An upright bracket carries the cam and gearmotor that lift a vehicle's drive wheels. Datum: the cam's axis and the front face; x across, y up.

- Between two sheets, 38 mm below and 46 mm above the axis; M6 x 12 screws through 4 mm sheet at x ±14 below, ±28 above.
- Cam bearing: 37 x 13 mm, flush with the front.
- Gearmotor behind: 60 mm square, M4 x 80 bolts through its 69 mm length on a 70 mm circle at 45°; pilot 30 x 1.5 mm, which must not touch the cam behind the bearing.
- Cam: a 4 mm pin at 23 mm radius stands 3.5 mm behind the front face. It starts at 180° and must stop at -10°, over the top.
- Two limit switches, 10.3 mm thick, M3 x 16 screws: (-30.7, 18.1), (-41, -4.1), (33.4, 12.5), (39.7, -11.2).
- Load: 1060 N, 36 mm ahead of the bearing's middle.
- 400 a year.

Bearing, pilot and cam stop must agree with one another, so one block takes all three, milled in a single set-up from sawn S235 and blackened.

It is 15 mm thick: 13 for the bearing and 2 for the pilot's bore, which leaves 0.5 mm between pilot and cam. The height is 84 mm, to fill the space between the sheets. The width is 90 mm, which leaves 4 mm outside the centre of the outermost switch screw.

The cam's pin runs in an arc-shaped groove, 5 mm wide and 4 mm deep. One end stops it at -10°; the other lies 10° beyond the start, so the lowered cam stands free. The groove leaves a 2 mm wall round the bearing.

The load tips the plate with 1060 N x 36 mm = 38 N m. Across the bearing seat that makes about 20 MPa, so mild steel is enough. M4 threads take the gearmotor's bolts, M3 threads the switches, and the edges are tapped M6 in a jig.

The part in CadQuery (millimetres):

```python
"""Lift plate."""

from math import cos, degrees, radians, sin
import cadquery as cq

EDGE = 0.5                                  # lead-in on shaft ends and bores
OUTER_PRESS = 0.02
PITCH = {3: 0.5, 4: 0.7, 5: 0.8, 6: 1.0, 8: 1.25}
DISC_Z = 200
PLATE = 4
TRAY_Z = 161
HOOD_TOP = 253
THROW = 11                                  # lifts the frame 22; the lower tyre is then 11.5 above the floor
OVER_CENTRE = 10                            # the cam's stops lie so far past its dead centres: the load holds it lifted
CAM_PIN_D = 4
CAM_PIN_R = 23
TRACK_W, TRACK_DEPTH = 5, 4                 # the groove in the lift plate in which that pin runs
LIFT_ROLLER_D = 16
CAM_BEARING_OD = 37
CAM_BEARING_W = 13
CAM_SEAT = CAM_BEARING_OD - OUTER_PRESS
LIFT_Z = DISC_Z - LIFT_ROLLER_D / 2 + THROW
POST_T = 15
POST_W = 90
POST_SCREW = 12                             # M6
POST_H = HOOD_TOP - TRAY_Z - 2 * PLATE      # tray and crown give the 0.5 that their bends may stray
POST_AXIS = LIFT_Z - TRAY_Z - PLATE
POST_TOP_Y, POST_BOTTOM_Y = 28, 14
LIFT_PCD = 70
LIFT_PILOT_D = 30
LOBE_R = 8
LOBE_AT = 19
SWITCH = (16, 28, 10.3)                     # miniature V limit switch, holes 22.2 x 10.3
SWITCH_FAR_HOLE, SWITCH_FREE, SWITCH_TRAVEL = 13.3, 16, 2                   # from that hole: free at 16, trips at 14.7 +-0.4, pressed to 14
SWITCH_X = LOBE_AT + LOBE_R + SWITCH_FREE - SWITCH_TRAVEL - SWITCH_FAR_HOLE
SWITCH_UP = 7
SWITCH_SCREW = 16
SWITCH_HOLES = [(SWITCH_X + SWITCH_FAR_HOLE - 10.3, SWITCH_UP + 11.1), (SWITCH_X + SWITCH_FAR_HOLE, SWITCH_UP - 11.1)]


def polar(radius, angle):
    return radius * cos(radians(angle)), radius * sin(radians(angle))


def tap_depth(size, reach):
    """Depth of thread for a screw that reaches so far in."""
    return reach + 2 * PITCH[size]


def drill_depth(size, reach):
    return tap_depth(size, reach) + 2 * PITCH[size]


def tapped(size, reach):
    """A blind tapped hole whose mouth is at z = 0."""
    core, thread, full = (size - PITCH[size]) / 2, tap_depth(size, reach), drill_depth(size, reach)
    return (
        cq.Workplane("XZ")
        .polyline([(0, 0), (size / 2, 0), (size / 2, -thread), (core, -thread), (core, -full), (0, -full - 0.6 * core)])
        .close()
        .revolve(360, (0, 0, 0), (0, 1, 0))
    )


def tap(body, size, reach, mouths):
    """Cuts blind tapped holes at the mouths, planes whose z points out of the piece."""
    hole = tapped(size, reach).val()
    for place in mouths:
        body = body.cut(cq.Workplane(obj=hole.moved(place.location)))
    return body


def mouth(at, out=(0, 0, 1)):
    return cq.Plane(origin=at, normal=out)


LIFT_HOLES = [polar(LIFT_PCD / 2, 45 + 90 * k) for k in range(4)]
SWITCH_SEATS = [cq.Location((0, 0, 0), (0, 1, 0), 180), cq.Location((0, 0, 0), (0, 0, 1), -OVER_CENTRE)]    # lowered, lifted
POST_SWITCH_HOLES = [(seat * cq.Location((x, y, 0))).toTuple()[0][:2] for seat in SWITCH_SEATS for x, y in SWITCH_HOLES]
TRACK_END = OVER_CENTRE - degrees((TRACK_W - CAM_PIN_D) / 2 / CAM_PIN_R)
POST_TAPS = [((s * x, y, -POST_T / 2), (0, way, 0)) for x, y, way in ((POST_TOP_Y, POST_H - POST_AXIS, 1), (POST_BOTTOM_Y, -POST_AXIS, -1)) for s in (1, -1)]


def track_tip(angle, way):
    """The outermost point of the groove's round end at this angle."""
    x, y = polar(CAM_PIN_R, angle)
    dx, dy = polar(TRACK_W / 2, angle + way * 90)
    return x + dx, y + dy


track_inner, track_outer = CAM_PIN_R - TRACK_W / 2, CAM_PIN_R + TRACK_W / 2
track_from, track_to = 180 + TRACK_END, -TRACK_END

plate = (
    cq.Workplane("XY")
    .moveTo(0, POST_H / 2 - POST_AXIS)
    .rect(POST_W, POST_H)
    .extrude(-POST_T)
    .moveTo(0, 0)
    .cboreHole(LIFT_PILOT_D, CAM_SEAT, CAM_BEARING_W)
    .faces(">Z")
    .edges("%CIRCLE")
    .chamfer(EDGE)
)

# the groove whose ends stop the cam
groove = (
    cq.Workplane("XY")
    .moveTo(*polar(track_outer, track_from))
    .threePointArc(polar(track_outer, 90), polar(track_outer, track_to))
    .threePointArc(track_tip(track_to, -1), polar(track_inner, track_to))
    .threePointArc(polar(track_inner, 90), polar(track_inner, track_from))
    .threePointArc(track_tip(track_from, 1), polar(track_outer, track_from))
    .close()
    .extrude(-TRACK_DEPTH)
)
plate = plate.cut(groove)

plate = plate.pushPoints(LIFT_HOLES).hole(4)
plate = tap(plate, 3, SWITCH_SCREW - SWITCH[2], [mouth((x, y, 0)) for x, y in POST_SWITCH_HOLES])
plate = tap(plate, 6, POST_SCREW - PLATE, [mouth(*place) for place in POST_TAPS])

result = plate
```
